This arm takes a servo's torque, swings one gripper finger, and drives the other side through gearing. Datum: its pivot axis and its outer face; sizes in mm.

- Pivot: 5.04 square shaft end with its shoulder 8.8 below the outer face. An M3 screw with a 6.9 flange, 1.65 high, holds from outside.
- Servo arm: 2.2 thick, sweeps 0.4 above the outer face. Its 4.3 slot, for a 4 pin, is 20 from the pivot, over the arm's centreline.
- Finger: 4.95 pin, 60 from the pivot, a tight fit here. The finger's top is 5.4 below the outer face.
- Partner gear: module 1.5, 22 teeth on the full circle, 20 degrees, centres 33.2 apart, with a tooth on its middle line.
- Travel: 3 to 50 degrees out from straight ahead. The fingers touch at 3; the servo may close the arm up to 3 degrees further, to take up play and bending.
- Torque: 1.0 N m at stall, all of which may pass to the partner.
- 100 a year, greased, indoors.

Gear and arm in one piece leave no joint to slip, and a print makes both at once. I lay the PETG link on its outer face, so the layers run along the arm and through the teeth.

At stall the teeth carry 1.0 / 0.0165 = 61 N. Made 8 mm wide, they see about 61 / (8 × 1.5 × 0.33) = 15 MPa. The sector is centred on the middle of the travel, 26.6 degrees. It has eight teeth: an even number puts a gap on the middle line, where the partner has its tooth.

The arm is 5 mm thick, which leaves the finger 0.4 mm. Near the pivot it thickens to 8 mm to hold a 4 mm steel dowel 5.4 mm deep, against 1.0 / 0.020 = 50 N.

The screw head lies in a 2 mm pocket, out of the servo arm's way. The square seat is broached, and the pin's eye and dowel hole are reamed from it.

The part in FreeCAD (millimetres):

```python
"""Drive link, lying on its outer face: pivot axis on Z, arm along -Y, outer face on z = 0. What the brief calls below that face is +Z here."""

import FreeCAD as App
import Part
from FreeCAD import Vector
from math import acos, asin, cos, degrees, hypot, pi, radians, sin, sqrt, tan

HEAD_POCKET_D = 7.4
DOWEL_L = 8.0
DOWEL_HOLE_D = 3.97
REAMER_RUN_OUT = 0.6
LEAD_IN = 0.4
EDGE_BREAK = 0.5
LINK_L, LINK_T, LINK_W = 60.0, 5.0, 10.6
OPEN_ANGLE = 50.0
NECK_W, SHOULDER_W, SHOULDER_FROM_PIN, SHOULDER_L, SHOULDER_R = 8.8, 12.0, 17.5, 1.6, 1.5
UPPER_EYE_D = 4.9
TOE_IN = 3.5
MODULE, TEETH, PRESSURE_ANGLE = 1.5, 22, 20.0
GEAR_W, GEAR_HUB_D, GEAR_ARM_L, GEAR_ARM_TAPER, WEB_R = 8.0, 14.0, 18.0, 8.0, 3.0
CENTRE_PLAY, TOOTH_THINNING = 0.2, 0.05
DRIVE_TEETH = 8
PITCH_R = MODULE * TEETH / 2
TIP_R, ROOT_X = PITCH_R + MODULE, PITCH_R + CENTRE_PLAY / 2
FINGER_DEPTH, FINGER_L = 36.0, 92.5
HOOK_X = -14.5
HOOK_T = 8.0
POCKET_DEPTH, BRIDGE_STEP = 2.0, 0.2
BOSS_H = 16.0
HUB_D = 10.0
WASHER_T = 1.0
WASHER_PLAY = 0.2
SEAT_AF = 5.0
SQUARE_R = 1.0
HUB_H = (FINGER_DEPTH - BOSS_H) / 2 - WASHER_T - WASHER_PLAY
HORN_ARM_T = 2.2
CRANK_R = 20.0
HORN_GAP = 0.4
DOWEL_PROUD = HORN_GAP + HORN_ARM_T
HOOK_REACH = FINGER_L * sin(radians(TOE_IN)) - HOOK_X * cos(radians(TOE_IN)) - HOOK_T / 2 * sin(radians(TOE_IN))
CLOSED_ANGLE = degrees(asin((HOOK_REACH - ROOT_X) / LINK_L))
MESH_ANGLE = (CLOSED_ANGLE + OPEN_ANGLE) / 2


def polar(radius, angle):
    return Vector(radius * cos(radians(angle)), radius * sin(radians(angle)), 0)


def lines(*points):
    return [Part.LineSegment(a, b).toShape() for a, b in zip(points, points[1:])]


def arc(start, middle, end):
    return Part.Arc(start, middle, end).toShape()


def prism(edges, height):
    return Part.Face(Part.Wire(edges)).extrude(Vector(0, 0, height))


def upright(solid):
    """The edges parallel to Z."""
    return [e for e in solid.Edges if max(e.BoundBox.XLength, e.BoundBox.YLength) < 0.01]


def corners(solid, *points):
    """The upright edge nearest to each point."""
    edges = upright(solid)
    return [min(edges, key=lambda e: hypot(e.CenterOfMass.x - p.x, e.CenterOfMass.y - p.y)) for p in points]


def rims(part, diameter, *heights):
    """The circular edges of that diameter at those heights."""
    circles = [e for e in part.Edges if isinstance(e.Curve, Part.Circle) and len(e.Vertexes) == 1]
    return [e for e in circles if abs(2 * e.Curve.Radius - diameter) < 1e-4 and any(abs(e.Curve.Center.z - z) < 1e-4 for z in heights)]


def square_seat(across, height):
    seat = Part.makeBox(across, across, height, Vector(-across / 2, -across / 2, 0))
    return seat.makeFillet(SQUARE_R, upright(seat))


def bridged_pocket(diameter, depth, hole):
    """A round pocket in the face that lies on the bed. Two steps of one layer each let the printer bridge it round the hole."""
    pocket = Part.makeCylinder(diameter / 2, depth + BRIDGE_STEP)
    for y in (hole / 2, -hole / 2 - diameter):
        pocket = pocket.cut(Part.makeBox(diameter, diameter, BRIDGE_STEP, Vector(-diameter / 2, y, depth)))
    square = Part.makeBox(hole, hole, 2 * BRIDGE_STEP, Vector(-hole / 2, -hole / 2, depth))
    return pocket.fuse(square).removeSplitter()


def inner_link_body():
    shoulder_y = SHOULDER_FROM_PIN - LINK_L
    head_y = -sqrt((LINK_W / 2) ** 2 - (NECK_W / 2) ** 2)
    right = [
        Vector(LINK_W / 2, -LINK_L, 0),
        Vector(SHOULDER_W / 2, shoulder_y, 0),
        Vector(NECK_W / 2, shoulder_y + SHOULDER_L, 0),
        Vector(NECK_W / 2, head_y, 0),
    ]
    left = [Vector(-p.x, p.y, 0) for p in reversed(right)]
    edges = lines(*right)
    edges.append(arc(right[-1], Vector(0, LINK_W / 2, 0), left[0]))
    edges += lines(*left)
    edges.append(arc(left[-1], Vector(0, -LINK_L - LINK_W / 2, 0), right[0]))
    body = prism(edges, LINK_T)
    return body.makeFillet(SHOULDER_R, corners(body, *right[1:3], *left[1:3]))


def sector_body(count, middle):
    """An involute sector of count teeth about the direction middle, with its hub and the thick root of the arm."""
    base_r, root_r, step = PITCH_R * cos(radians(PRESSURE_ANGLE)), PITCH_R - 1.25 * MODULE, 360 / TEETH

    def roll(r):
        return degrees(tan(acos(base_r / r)) - acos(base_r / r))

    def half(r):
        return degrees((pi * MODULE / 2 - TOOTH_THINNING) / (2 * PITCH_R)) + roll(PITCH_R) - roll(r)

    radii = [base_r + (TIP_R - base_r) * (k / 4) ** 2 for k in range(5)]
    angles = [middle + (k - (count - 1) / 2) * step for k in range(count)]
    foot = half(base_r) + 1.0

    edges = lines(Vector(0, 0, 0), polar(root_r, angles[0] - foot))
    for angle in angles:
        rise = [polar(r, angle - half(r)) for r in radii]
        fall = [polar(r, angle + half(r)) for r in reversed(radii)]
        edges += lines(polar(root_r, angle - foot), rise[0])
        edges += [arc(*rise[:3]), arc(*rise[2:])]
        edges.append(arc(rise[-1], polar(TIP_R, angle), fall[0]))
        edges += [arc(*fall[:3]), arc(*fall[2:])]
        edges += lines(fall[-1], polar(root_r, angle + foot))
        if angle != angles[-1]:
            edges.append(arc(polar(root_r, angle + foot), polar(root_r, angle + step / 2), polar(root_r, angle + step - foot)))
    edges += lines(polar(root_r, angles[-1] + foot), Vector(0, 0, 0))
    teeth = prism(edges, GEAR_W)

    hub = Part.makeCylinder(GEAR_HUB_D / 2, GEAR_W)
    cheek = polar(GEAR_HUB_D / 2, -GEAR_ARM_TAPER)
    arm = prism(
        lines(
            cheek,
            Vector(-cheek.x, cheek.y, 0),
            Vector(-NECK_W / 2, -GEAR_ARM_L, 0),
            Vector(NECK_W / 2, -GEAR_ARM_L, 0),
            cheek,
        ),
        GEAR_W,
    )
    body = teeth.fuse(hub).fuse(arm).removeSplitter()
    ends = [polar(GEAR_HUB_D / 2, end) for end in (angles[0] - foot, angles[-1] + foot)]
    body = body.makeFillet(WEB_R, corners(body, *ends))
    tips = [e for e in body.Edges if isinstance(e.Curve, Part.Circle) and abs(e.Curve.Radius - TIP_R) < 1e-4]
    return body.makeChamfer(EDGE_BREAK, tips)


def make_link(body, eye, sector):
    """The root has a square seat and a pocket for its screw."""
    link = body.makeChamfer(EDGE_BREAK, [e for e in body.Edges if e.BoundBox.ZLength < 0.01])
    link = link.fuse(sector).removeSplitter()
    link = link.fuse(Part.makeCylinder(HUB_D / 2, HUB_H)).removeSplitter()
    link = link.cut(bridged_pocket(HEAD_POCKET_D, POCKET_DEPTH, SEAT_AF))
    link = link.cut(square_seat(SEAT_AF, HUB_H))
    link = link.cut(Part.makeCylinder(eye / 2, LINK_T + 2, Vector(0, -LINK_L, -1))).removeSplitter()
    seat_rim = [e for e in link.Edges if abs(e.CenterOfMass.z - HUB_H) < 1e-4 and e.Length < SEAT_AF]
    return link.makeChamfer(LEAD_IN, rims(link, eye, 0, LINK_T) + seat_rim)


blank = make_link(inner_link_body(), UPPER_EYE_D, sector_body(DRIVE_TEETH, MESH_ANGLE))

pad_r = (NECK_W - 3 * EDGE_BREAK) / 2
pad_top = CRANK_R - 2 * GEAR_ARM_L
pad_left, pad_right = Vector(-pad_r, -CRANK_R, 0), Vector(pad_r, -CRANK_R, 0)
pad = prism(
    [arc(pad_left, Vector(0, -CRANK_R - pad_r, 0), pad_right)]
    + lines(pad_right, Vector(pad_r, pad_top, 0), Vector(-pad_r, pad_top, 0), pad_left),
    GEAR_W,
)
link = blank.fuse(pad).removeSplitter()
link = link.cut(Part.makeCylinder(DOWEL_HOLE_D / 2, DOWEL_L - DOWEL_PROUD + REAMER_RUN_OUT, Vector(0, -CRANK_R, 0)))
link = link.makeChamfer(LEAD_IN, rims(link, DOWEL_HOLE_D, 0))

result = link
Part.show(result)
```
